Please design the part that joins a milling spindle to a robot's flange. Sixty a year.

The flange follows ISO 9409-1: 160 mm across, a recess of 80 mm, eleven M10 threads on a 125 mm circle, and a hole for a 10 mm pin in the twelfth place, at the right when one faces the flange with the tool's side down. The spindle, 150 mm across, lies parallel to the flange's face, with its axis 130 mm from it. Taking the flange's centre as zero and the tool's side as positive, two saddles hold the spindle at -115 and +195 mm. Each is 196 mm wide and 40 mm long, with three M10 threads at -70, 0 and +70 mm across. Their height will follow your part's thickness. A splash cover with end caps encloses the head; it is held at your part's long sides and takes its length from them.

The cutter's tip, at 640 mm, sees 1 kN in any direction. The head must return to the same place after removal. Everything gets wet.

Stiffness sets the thickness. A 1 kN push at the tip loads the front saddle with 1 x 755 / 310 = 2.4 kN, 115 mm beyond the flange's edge. At 25 mm thick and 204 mm wide, the plate bends there by about 0.07 mm; at 15 mm it would be 0.3.

Tooling plate in 6061 is milled in a few set-ups. A pilot, 79.96 mm across and 4 mm high, enters the flange's recess, and a 10 mm pin hole fixes the angle. That brings the head back close to its place, but not quite to it: the pilot's play of 0.04 mm, 62.5 mm from the pin, becomes 0.04 x 640 / 62.5 = 0.4 mm sideways at the tip. The spindle also clears the plate by only 30 mm, so it must leave its saddles before the flange screws can be reached, and nothing on this part sets it along its axis again. After each removal the tip must be measured afresh before it cuts.

The eleven flange screws go in from the spindle's side, between the saddles, and the six saddle screws from the flange's side. All are sunk 11 mm, which leaves 14 mm under each head. The plate runs from -175 to +255 mm, 40 mm past each saddle, for the cover's end caps. Three M6 threads in each long edge hold the cover.

The model, in CadQuery:

```python
"""Spindle bracket. The flange's centre is the origin and its face z = 0, with the spindle on +z; the tool's side, positive in the brief, is -y here."""

import cadquery as cq

PITCH = {6: 1}
CLEARANCE = {10: 11}
COUNTERBORE = {10: 18}
LEAD_IN = 0.5  # chamfer on every seat, spigot and shaft end
SLIP = 0.04  # a sliding or running fit, taken off the shaft
PILOT = 4
DOWEL = (10, 20)
DOWEL_DEEP = 12

FLANGE_BORE = 80
FLANGE_CIRCLE = 125
BRACKET, BRACKET_Z = (204, 25), (-175, 255)
BOLT, BOLT_SUNK = 10, 11
SADDLE_Z = (-115, 195)
SADDLE_X = (-70, 0, 70)
SHROUD_SHEET = 2
SHROUD_SCREW, SHROUD_SCREW_LONG = 6, 12
SHROUD_Z = (-150, 40, 230)


def drill(*steps):
    """Stepped holes, each step a diameter and a depth; the last ends in the drill's point."""
    profile = [(0, 0)]
    for d, deep in steps:
        profile += [(d / 2, profile[-1][1]), (d / 2, -deep)]
    profile.append((0, -deep - 0.3 * d))
    return cq.Workplane("XZ").polyline(profile).close().revolve(360, (0, 0, 0), (0, 1, 0))


bracket = (
    cq.Workplane("XY")
    .center(0, -sum(BRACKET_Z) / 2)
    .rect(BRACKET[0], BRACKET_Z[1] - BRACKET_Z[0])
    .extrude(BRACKET[1])
)

pilot = (
    cq.Workplane("XY")
    .circle((FLANGE_BORE - SLIP) / 2)
    .extrude(-PILOT)
    .faces("<Z")
    .chamfer(LEAD_IN)
)
bracket = bracket.union(pilot)

# Flange bolts, with their heads on the spindle's side; the dowel has the twelfth place
bracket = (
    bracket.copyWorkplane(cq.Workplane("XY", origin=(0, 0, BRACKET[1])))
    .polarArray(FLANGE_CIRCLE / 2, 30, 300, 11)
    .cboreHole(CLEARANCE[BOLT], COUNTERBORE[BOLT], BOLT_SUNK)
)
dowel_hole = drill((DOWEL[0], DOWEL_DEEP)).rotate((0, 0, 0), (1, 0, 0), 180)
bracket = bracket.cut(dowel_hole.translate((FLANGE_CIRCLE / 2, 0, 0)))

# Saddle bolts, with their heads on the flange's side
underside = cq.Workplane(cq.Plane(origin=(0, 0, 0), xDir=(1, 0, 0), normal=(0, 0, -1)))
bracket = (
    bracket.copyWorkplane(underside)
    .pushPoints([(x, z) for z in SADDLE_Z for x in SADDLE_X])
    .cboreHole(CLEARANCE[BOLT], COUNTERBORE[BOLT], BOLT_SUNK)
)

# Tapped holes for the shroud in both long edges
pitch = PITCH[SHROUD_SCREW]
tap_depth = SHROUD_SCREW_LONG - SHROUD_SHEET + 2 * pitch
drill_depth = tap_depth + 2 * pitch
shroud_hole = drill((SHROUD_SCREW, tap_depth), (SHROUD_SCREW - pitch, drill_depth))
for s in (1, -1):
    side_hole = shroud_hole.rotate((0, 0, 0), (0, 1, 0), s * 90)
    for z in SHROUD_Z:
        bracket = bracket.cut(side_hole.translate((s * BRACKET[0] / 2, -z, BRACKET[1] / 2)))

result = bracket
```
